Upper half of a toy gearmotor's case, 40,000 a year, used indoors: x runs outward from the mounting face on the output axis, y toward the motor's tail, and the split, z = 0, passes through all shafts. It closes over a motor 20.1 wide, 15.1 high and 25 mm long (axis x −22.1, front y −0.7, nose 6.15, tail boss 10), a fixed 2 mm pin at y −9.5 from x −23.1 to −1.1, a turning 2 mm pin ending at x −11.9 and a 4.8 mm journal near x −1, both at y 0, gears of 7.35 mm radius on both lines, a crown gear on the fixed pin with its tooth roots at x −18.85 and its stub ending at x −21.85, and two 1.2 mm wires leaving at x −5.4, y 21.8. From the lower half, 2.2 mm screws rise 6 mm at (−30.1, −15) and (−3.5, 12.5) through sockets 4.4 wide and 1.2 deep; a plate at z 9 has 3.6 mm holes at x −4 and −22, y ±12, and teeth push with 14 N.

With every shaft on the split, the lid is an open shell that a plain two-plate mould can make in ABS. The plate above leaves 9 mm. A 1.4 mm roof puts the ceiling at 7.6 mm, which clears the gears by 0.25 mm.

Each shaft gets half a seat, flared by 0.3 mm at the split so that the lid finds it while closing. The fixed pin's seat is 2 mm, which clamps it. The turning pin has 2.15 mm and the journal 5 mm, in a face wall thickened to 2 mm.

The wires leave through a notch that is 1 mm high once both halves meet, so 1.2 mm wires are trapped there and a tug doesn't reach the motor. Two bosses have 1.7 mm pilots for the screws to cut into, and 4.2 mm spigots that drop into the lower half's sockets and line up the seats. Four studs on the roof, 3.69 mm over their rounded corners, push into the plate.

CAD program (FreeCAD, mm):

```python
"""Motor lid."""

import math
import FreeCAD as App
import Part
from FreeCAD import Vector

PITCH = 6
EDGE = 4
HOLE, SHAFT_HOLE = 3.6, 5
CRUSH = 0.09
STUD_D, STUD_FLATS, STUD_L, LEAD_IN = HOLE + CRUSH, 3.2, 2.9, 0.3
DRAFT = 0.6
PLAY = 0.1  # end play of what turns
MODULE = 0.5
PINION = 10
WHEEL = 28
SHIFT = 0.3
LAY_Y = -MODULE * (PINION + WHEEL) / 2
PIN_D = 2
PIN_BORE = 2.15
LAY_PIN_L = 22
CASE_H, CASE_WALL, CASE_FACE_WALL, CASE_RIB, CASE_CORNER = 9, 1.4, 2, 1.6, 1.5
CASE_W, CASE_FRONT, CASE_BACK = 33.6, -18.5, 16
CAN_D = 20.1
CAN_L = 25
BELL_L = 5
NOSE_D = 6.15
TAIL_D = 10
CAN_X, CAN_Y = -CASE_W + CASE_WALL + (CAN_D + PLAY) / 2, -0.7
CAN_END = CAN_Y + CAN_L + PLAY
BAY_X = CAN_X + (CAN_D + PLAY) / 2 + CASE_RIB
CROWN_X = CAN_X + MODULE * (PINION / 2 + SHIFT + 1.2)  # the plane of the tooth roots
CROWN_STUB_L = 3
LAY_RIB_X, LAY_RIB_T = CROWN_X - CROWN_STUB_L - 2 * PLAY, 2.4  # the end play lies here, since the mesh pushes the crown the other way
LAY_PIN_X = -1.1 - LAY_PIN_L
BOSS_INSET = 3.5
BOSS_D = 6.6
SPIGOT_D = 4.2
SPIGOT_H = 1
CASE_SCREWS = [(-CASE_W + BOSS_INSET, CASE_FRONT + BOSS_INSET), (-BOSS_INSET, CASE_BACK - BOSS_INSET)]
PILOT = 1.7
TERMINAL_Y = CAN_Y + CAN_L - BELL_L / 2
WIRE_D, PINCH = 1.2, 0.2  # the leads, and how far a case squeezes them where they leave
LEAD_X = -5.4
RIGHT = Vector(1, 0, 0)
BACK = Vector(0, 1, 0)
UP = Vector(0, 0, 1)


def patch(x0, x1, y0, y1):
    """The corners of a rectangle between two corners."""
    return [(x0, y0), (x1, y0), (x1, y1), (x0, y1)]


def section(corners, radii, inset, z):
    """A counterclockwise, right-angled outline at height z, moved inwards by inset."""
    points = [Vector(x, y, z) for x, y in corners]
    bends = []
    for i, (point, radius) in enumerate(zip(points, radii)):
        before = (point - points[i - 1]).normalize()
        after = (points[(i + 1) % len(points)] - point).normalize()
        turn = before.cross(after).z  # 1 at an outer corner, -1 at an inner one
        tip = point + (after - before) * (turn * inset)
        r = radius - turn * inset if radius else 0
        bends.append((r, tip - before * r, tip + (after - before) * (r * (1 - math.sqrt(0.5))), tip + after * r))
    edges = []
    for i, (r, start, middle, end) in enumerate(bends):
        if r:
            edges.append(Part.Arc(start, middle, end).toShape())
        edges.append(Part.LineSegment(end, bends[(i + 1) % len(bends)][1]).toShape())
    return Part.Wire(edges)


def drafted(corners, height, draft, radii=None):
    """A prism from z = 0 whose walls lean inwards by the draft angle."""
    radii = radii or [0] * len(corners)
    inset = height * math.tan(math.radians(draft))
    return Part.makeLoft([section(corners, radii, 0, 0), section(corners, radii, inset, height)], True, True)


def stud():
    """A stud along +z with its lead-in; its root reaches into the roof."""
    # A rounded square, whose corners bed into a hole as crush ribs.
    radius = (STUD_FLATS * math.sqrt(2) - STUD_D) / (2 * math.sqrt(2) - 2)
    part = Part.makeBox(STUD_FLATS, STUD_FLATS, STUD_L + 0.2, Vector(-STUD_FLATS / 2, -STUD_FLATS / 2, -0.2))
    part = part.makeFillet(radius, [e for e in part.Edges if e.BoundBox.ZLength > 1])
    return part.makeChamfer(LEAD_IN, [e for e in part.Edges if e.CenterOfMass.z > STUD_L - 0.01])


def case_outline():
    return [(-CASE_W, CASE_FRONT), (0, CASE_FRONT), (0, CASE_BACK), (LEAD_X, CASE_BACK), (LEAD_X, CAN_END + CASE_WALL),
            (-CASE_W, CAN_END + CASE_WALL)]


def case_half():
    """The shell above the split, with a flared half seat for the motor, both pins and the output, and a notch that grips the lead."""
    left, front, right, rib = -CASE_W + CASE_WALL, CASE_FRONT + CASE_WALL, -CASE_FACE_WALL, CAN_Y - PLAY
    part = drafted(case_outline(), CASE_H, DRAFT, [CASE_CORNER] * 6)

    # The gear bay; its inner corner is sharp at the split and grows round with the draft.
    bay = drafted([(left, front), (right, front), (right, CASE_BACK - CASE_WALL), (BAY_X, CASE_BACK - CASE_WALL), (BAY_X, rib - 1.3), (left, rib - 1.3)],
                  CASE_H - CASE_WALL, DRAFT, [0, 0, 0, 0, 0.002, 0])
    # The motor chamber, with room for the terminals beside it.
    can_side, lead_side = BAY_X - CASE_RIB, LEAD_X - CASE_WALL
    chamber = drafted([(left, rib), (can_side, rib), (can_side, CASE_BACK + 1), (lead_side, CASE_BACK + 1), (lead_side, CAN_END), (left, CAN_END)],
                      CASE_H - CASE_WALL, DRAFT)
    part = part.cut(bay).cut(chamber)

    part = part.fuse(drafted(patch(LAY_RIB_X - LAY_RIB_T, LAY_RIB_X, front - 0.5, LAY_Y + 2.2), CASE_H - 1, -DRAFT))
    for (x, y), side in zip(CASE_SCREWS, (-1, 1)):
        boss = patch(x - side * BOSS_D / 2, x + side * 2.6, y - side * BOSS_D / 2, y + side * 2.6)
        part = part.fuse(drafted(boss, CASE_H - 1, -DRAFT, [BOSS_D / 2, 0, 0, 0]))
    part = part.removeSplitter()

    seats = [(d, Vector(CAN_X, y0, 0), RIGHT, BACK, y1 - y0) for d, y0, y1 in ((NOSE_D + PLAY, rib - 2, rib + 1), (TAIL_D + PLAY, CAN_END - 1, CAN_END + 2))]
    seats += [(d, Vector(x0, y, 0), BACK, RIGHT, length) for d, y, x0, length in (
        (PIN_D, LAY_Y, LAY_PIN_X - PLAY, LAY_PIN_L + 2 * PLAY), (PIN_BORE, 0, BAY_X - CASE_RIB - 1, CASE_RIB + 2), (SHAFT_HOLE, 0, right - 1, CASE_FACE_WALL + 2))]
    for d, start, across, along, length in seats:
        r = d / 2 + LEAD_IN
        square = [start + across * r, start + UP * r, start - across * r, start - UP * r, start + across * r]
        part = part.cut(Part.makeCylinder(d / 2, length, start, along))
        part = part.cut(Part.Face(Part.makePolygon(square)).extrude(along * length))

    notch_x, notch_y, notch_z = CASE_WALL + 1, 2 * WIRE_D + 2 * PLAY, WIRE_D - PINCH
    notch = Part.makeBox(notch_x, notch_y, notch_z,
                         Vector(LEAD_X - CASE_WALL / 2 - notch_x / 2, TERMINAL_Y - notch_y / 2, -notch_z / 2))
    return part.cut(notch).removeSplitter()


part = case_half()
for k in (0, 3):
    for side in (1, -1):
        part = part.fuse(stud().translated(Vector(-EDGE - k * PITCH, side * 2 * PITCH, CASE_H)))
for x, y in CASE_SCREWS:
    part = part.fuse(Part.makeCylinder(SPIGOT_D / 2, SPIGOT_H, Vector(x, y, -SPIGOT_H)))
    part = part.cut(Part.makeCylinder(PILOT / 2, CASE_H - 1, Vector(x, y, -SPIGOT_H)))

result = part.removeSplitter()
Part.show(result)
```
